In a six-legged toy this link carries the crank's motion to the top of a front leg.

- Side view, mm, from the crank axis: the leg pivots 13 ahead at the same height. Its peg is 5.8 above the pivot, its sole 15.5 below.
- Crank peg: 2.8 across, on a throw of 1.1.
- Leg peg: 1.5 across.
- Round the leg's pivot, a fixed boss 3.2 across stands in this link's plane.
- With the crank peg pointing straight ahead, the sole must be 2 behind the leg's pivot. Further back, it nears the next foot.
- Space across: 1.5 between the crank's web and the neighbouring link.
- Load: push and pull, about 5 N if the foot jams and the motor stalls.
- 165 turns a minute, both ways, greased at assembly.
- Must fit on either side of the toy; 600,000 a year.

The stance fixes the length. A sole 2 mm back on a 15.5 mm leg is a lean of 7.4°, which puts the leg's peg 12.65 mm ahead of the crank peg and 5.75 above it. The distance is √(12.65² + 5.75²) = 13.9 mm.

Acetal is chosen for two plain bearings on plastic pegs. The bores are 2.95 and 1.65 mm, 0.15 over their pegs, with chamfers on both faces.

The link is 1.3 mm thick, which leaves 0.1 mm on either side. The bar is 1.6 mm wide. With its rounded edges it has about 1.8 mm² of section, so 5 N gives under 3 MPa in plain pull and, with the bending from the low-hung eye, about 12; the width is there for moulding and handling.

The crank eye is 4.7 mm across. The eye at the leg is oblong, 4 mm wide, and hangs down from the peg with a 1.1 mm relief slot, too narrow for the peg to enter. It ends 3.9 mm below the peg's centre, which leaves 5.8 − 3.9 − 1.6 = 0.3 mm over the boss at the leg's pivot. Both faces are alike, so the link can be turned over for the other side, and the mould parts on its middle plane.

The part in CadQuery (millimetres):

```python
"""Front link. The origin is the crank peg's centre, on the link's middle plane; x runs along the link to the leg's peg, and the oblong eye hangs toward -y."""

from math import atan2, cos, pi, sin
import cadquery as cq

AXLE_X = 13  # front and rear axle from the crank
LEVER = 5.8  # from a leg's pivot up to its peg
FRONT_LINK = 13.9
MOULDED_PLAY = 0.15
LEAD_IN = 0.3
LINK_T, LINK_BAR, LINK_EDGE = 1.3, 1.6, 0.55
OBLONG_W, OBLONG_DROP, RELIEF_W = 4, 1.9, 1.1  # the eye at a leg's peg, with its relief slot
CRANK_EYE = 4.7
PEG_D = 1.5
CRANK_PEG_D = 2.8


def lead_in(x, z, d, way, depth=LEAD_IN):
    """The chamfer at the mouth of a bore; way is 1 if the bore runs up from there."""
    return cq.Solid.makeCone(
        d / 2 + depth / 2, d / 2 - depth / 6, depth, cq.Vector(x, 0, z), cq.Vector(0, 0, way)
    )


length = FRONT_LINK
eye = CRANK_EYE
bore = CRANK_PEG_D + MOULDED_PLAY

down = -pi / 2 - atan2(LEVER, AXLE_X)  # the way that the oblong eye hangs
hang = cq.Plane(origin=(length, 0, 0), xDir=(cos(down), sin(down), 0), normal=(0, 0, 1))
aim = hang.toWorldCoords((OBLONG_DROP / 2, 0, 0))
along = aim.normalized()

bar = (
    cq.Workplane(cq.Plane(origin=(aim / 2).toTuple(), xDir=along.toTuple(), normal=(0, 0, 1)))
    .workplane(offset=-LINK_T / 2)
    .slot2D(aim.Length + LINK_BAR, LINK_BAR)
    .extrude(LINK_T)
)
oblong = (
    cq.Workplane(hang)
    .workplane(offset=-LINK_T / 2)
    .center(OBLONG_DROP / 2, 0)
    .slot2D(OBLONG_DROP + OBLONG_W, OBLONG_W)
    .extrude(LINK_T)
)
relief = (
    cq.Workplane(hang)
    .workplane(offset=-LINK_T / 2)
    .center(OBLONG_DROP / 2 + 0.15, 0)
    .slot2D(OBLONG_DROP + 0.3 + RELIEF_W, RELIEF_W)
    .extrude(LINK_T)
)

link = (
    cq.Workplane("XY", origin=(0, 0, -LINK_T / 2))
    .circle(eye / 2)
    .extrude(LINK_T)
    .union(bar)
    .union(oblong)
)
# the corners where the bar's sides run into the eyes
link = (
    link.edges("|Z")
    .filter(lambda e: abs(abs(along.cross(e.Center()).z) - LINK_BAR / 2) < 1e-4)
    .fillet(0.6)
)
link = link.faces("|Z").edges().fillet(LINK_EDGE)

link = link.cut(relief)
for x, d in ((0, bore), (length, PEG_D + MOULDED_PLAY)):
    link = link.cut(cq.Workplane("XY", origin=(x, 0, -LINK_T / 2)).circle(d / 2).extrude(LINK_T))
    for s in (1, -1):
        link = link.cut(lead_in(x, s * LINK_T / 2, d, -s))

result = link
```
